Seventy-two of these a year tie a leg's screw bearing, its motor and its belt housing together, indoors. The datum is the screw's axis, with y toward the motor.

On the upper face sit a bearing seat with a 76 mm pilot 17 mm long, which passes right through the plate, and eight M6 screws on a 55.5 mm radius, the first at 22.5°, and a 22.5 kg motor at y = 158.7 with a 130 mm pilot 3.5 mm long, a 24 mm shaft and tapped M10 at ±58.3 both ways. The motor must shift ±3 mm along y; a cam on an M6 screw at (-61, 75.7) pushes it. Below, a housing 180 mm wide, round about the screw and ending at y = 248.7, brings M8 screws at (±56, -56), (±79, 45), (±79, 150), (±45, 238.7) and needs 8 mm dowels at (-79, 10) and (79, 185). Belts run 8.7 mm under the lower face. The leg's force is 10 kN; one that runs away into its upper buffer pulls on the eight M6 screws with 44 kN.

Screw and motor must stay parallel for the belts, so one plate locates both, and both pilots are milled in one set-up. It follows the housing's outline and is 14 mm thick, in 6061-T6. The belts' pull stays within it, and the housing's wall carries the leg's thrust close to the bearing seat's foot.

The motor's pilot lies in a 4 mm deep pocket, 130.1 mm wide and 6 mm longer along y. The four M10 holes and the 50 mm shaft opening are slots of the same travel, so the motor slides square while the cam pushes.

Two of the M10 heads stand right beside the belts in plan, and their washers overlap them. Head and washer are 12 mm high and would reach past the belts' edge from a flat face, so all four sit in slots 6 mm deep, which leave 2.7 mm. The M6 heads lie fully sunk, 7 mm deep. At the buffer's 44 kN each head bears 5.5 kN, which puts 25 MPa of shear on the 7 mm of plate left over it; 6061-T6 stands several times that. The housing's M8 threads go right through, and both dowel holes are reamed.

The part in build123d (millimetres):

```python
"""Drive plate."""

from build123d import *

RECESS_H = 4
HOUSING_R = 90
HOUSING_CORNER = 35
PLATE_T = 14
CENTRES = 158.7  # what a 640 mm belt of 8 mm pitch gives on pulleys of 48 and 32 teeth
MOTOR_W = 142
MOTOR_PILOT = 130
MOTOR_PCD = 165
TENSION = 3  # the motor shifts so far each way in its slots
CAM_D = 24
CAM_AT = (-61, CENTRES - (MOTOR_W + CAM_D) / 2)
HOUSING_BOLTS = [(s * x, y) for x, y in ((56, -56), (79, 45), (79, 150), (45, CENTRES + 80)) for s in (-1, 1)]
HOUSING_DOWEL_D, HOUSING_DOWELS = 8, [(-79, 10), (79, 185)]
MOTOR_BOLTS = [(x * MOTOR_PCD / 8 ** 0.5, y * MOTOR_PCD / 8 ** 0.5) for x in (-1, 1) for y in (-1, 1)]
MOTOR_PLAY = 0.1
MOTOR_HEAD_D = 21
SHAFT_WAY = 50
SEAT_PILOT = 76
MOTOR_HEAD_SINK = 6
BARREL_HEAD_SINK = 7
BARREL_BOLT_R = 55.5
Z = Vector(0, 0, 1)
PITCH = {3: 0.5, 4: 0.7, 5: 0.8, 6: 1, 8: 1.25, 10: 1.5, 12: 1.75}
CLEAR = {3: 3.4, 4: 4.5, 5: 5.5, 6: 6.6, 8: 9, 10: 11, 12: 13.5}


def polar(r, angle, side=0, z=0):
    """The point r out along the angle, and side to the left of that line."""
    return Vector(r, side, z).rotate(Axis.Z, angle)


def circle_of(count, r, start=0):
    return [tuple(polar(r, start + 360 * i / count))[:2] for i in range(count)]


def outline(corners, plane=Plane.XY):
    """A face through corners (x, y), or (x, y, radius) where one is rounded."""
    with BuildSketch(plane) as sketch:
        Polygon(*[c[:2] for c in corners], align=None)
        for x, y, r in (c for c in corners if len(c) == 3):
            fillet(sketch.vertices().sort_by_distance((x, y, 0))[0], r)
    return sketch.sketch


def drilled(at, along, d, depth, **more):
    return dict(at=Vector(at), along=Vector(along), d=d, depth=depth, **more)


def tapped(at, along, size, length, through=False, pitch=None):
    """A tapped hole; a blind one is drilled three pitches deeper than its thread."""
    pitch = pitch or PITCH[size]
    return drilled(at, along, round((size - pitch) * 20 + 0.01) / 20, length + (0 if through else 3 * pitch), tap=size, tap_depth=length, pitch=pitch, through=through)


def cut_holes(holes):
    """Takes the holes out of the piece that is being built."""
    tools = []
    for h in holes:
        mouth = Plane(h["at"], z_dir=h["along"])
        tools.append(Solid.make_cylinder(h["d"] / 2, h["depth"], mouth))
        if "tap" in h:
            tools[-1] += Solid.make_cylinder(h["tap"] / 2, h["tap_depth"], mouth)
        if "countersink" in h:
            tools[-1] += Solid.make_cone(h["countersink"] / 2, h["d"] / 2, (h["countersink"] - h["d"]) / 2, mouth)
    add(tools, mode=Mode.SUBTRACT)


def drive_outline(r, end, corner):
    """Round about the screw, square about the motor."""
    with BuildSketch() as sketch:
        add(outline([(-r, 0), (r, 0), (r, CENTRES + end, corner), (-r, CENTRES + end, corner)]))
        Circle(r)
    return sketch.sketch


def housing_outline():
    return drive_outline(HOUSING_R, HOUSING_R, HOUSING_CORNER)


def tension_slots(spots, d):
    """Slots along the belt, about the motor's axis."""
    with BuildSketch() as sketch:
        with Locations(*[(x, y + CENTRES) for x, y in spots]):
            SlotCenterToCenter(2 * TENSION, d, rotation=90)
    return sketch.sketch


def drive_plate_holes():
    ring = circle_of(8, BARREL_BOLT_R, 22.5)
    return ([tapped((*p, PLATE_T), -Z, 8, PLATE_T, True) for p in HOUSING_BOLTS] + [drilled((*p, PLATE_T), -Z, HOUSING_DOWEL_D, PLATE_T, ream=HOUSING_DOWEL_D) for p in HOUSING_DOWELS]
            + [drilled((*p, PLATE_T), -Z, CLEAR[6], PLATE_T) for p in ring] + [drilled(p, Z, 11, BARREL_HEAD_SINK) for p in ring] + threaded([CAM_AT], 6, PLATE_T))


def threaded(spots, size, thickness, pitch=None):
    return [tapped((*p, thickness), -Z, size, thickness, True, pitch) for p in spots]


with BuildPart() as plate:
    extrude(housing_outline(), PLATE_T)
    extrude(Plane.XY.offset(PLATE_T) * tension_slots([(0, 0)], MOTOR_PILOT + MOTOR_PLAY), -RECESS_H, mode=Mode.SUBTRACT)
    extrude(tension_slots([(0, 0)], SHAFT_WAY), PLATE_T, mode=Mode.SUBTRACT)
    extrude(tension_slots(MOTOR_BOLTS, CLEAR[10]), PLATE_T, mode=Mode.SUBTRACT)
    extrude(tension_slots(MOTOR_BOLTS, MOTOR_HEAD_D), MOTOR_HEAD_SINK, mode=Mode.SUBTRACT)
    cut_holes([drilled(Z * PLATE_T, -Z, SEAT_PILOT, PLATE_T, countersink=SEAT_PILOT + 1), *drive_plate_holes()])

result = plate.part
```
